A washable feeler turns on an axle between two sheet cheeks, and a hand screw serves as its right-hand pivot. We need the threaded seat for that screw on the outside of the right cheek.

The cheek is 3 mm thick with an 11 mm hole. The axle's end stands 4 mm inside its inner face. The screw is M8: a 16 mm collar, 20.5 mm of thread, then a 4.5 mm dog point that enters the axle. With the collar home, the thread's end must stop 0.5 mm short of the axle. Seven turns back release the feeler, and the screw must then still be held.

Forces stay below 40 N. The place is sprayed with meat juice and washed every day. One per machine, 120 a year.

The length follows from the stop. The thread ends 20.5 mm below the collar and has to stay 0.5 mm off the axle, so the seat's face belongs 21 mm from the axle's end. Take off the 4 mm gap and the 3 mm cheek, and 14 mm is left outside.

A spigot of 10.9 mm fills the cheek's hole, so the boss centres itself before it is welded. The M8 thread runs through all 17 mm. After seven turns, 8.75 mm, nearly 12 mm of thread still holds the screw.

The outside is 16 mm, the same as the collar, which gives it a full face to stop on. It is turned from stainless 304 bar and polished after welding.

The model, in CadQuery:

```python
"""Release pin boss."""

import cadquery as cq

BREAK = 0.3
CHASSIS_T = 3
RELEASE_BOSS_D = 16
RELEASE_BOSS_L = 14
RELEASE_PILOT = 11


def turn(profile):
    """A body of revolution about z through (diameter, z)."""
    return (
        cq.Workplane("XZ")
        .polyline([(d / 2, z) for d, z in profile])
        .close()
        .revolve(360, (0, 0, 0), (0, 1, 0))
    )


RELEASE_BOSS_OUTSIDE = [
    (RELEASE_PILOT - 0.1 - 2 * BREAK, -CHASSIS_T),
    (RELEASE_PILOT - 0.1, BREAK - CHASSIS_T),
    (RELEASE_PILOT - 0.1, 0),
    (RELEASE_BOSS_D, 0),
    (RELEASE_BOSS_D, RELEASE_BOSS_L),
]

result = turn([(8, -CHASSIS_T), *RELEASE_BOSS_OUTSIDE, (8, RELEASE_BOSS_L)])
```
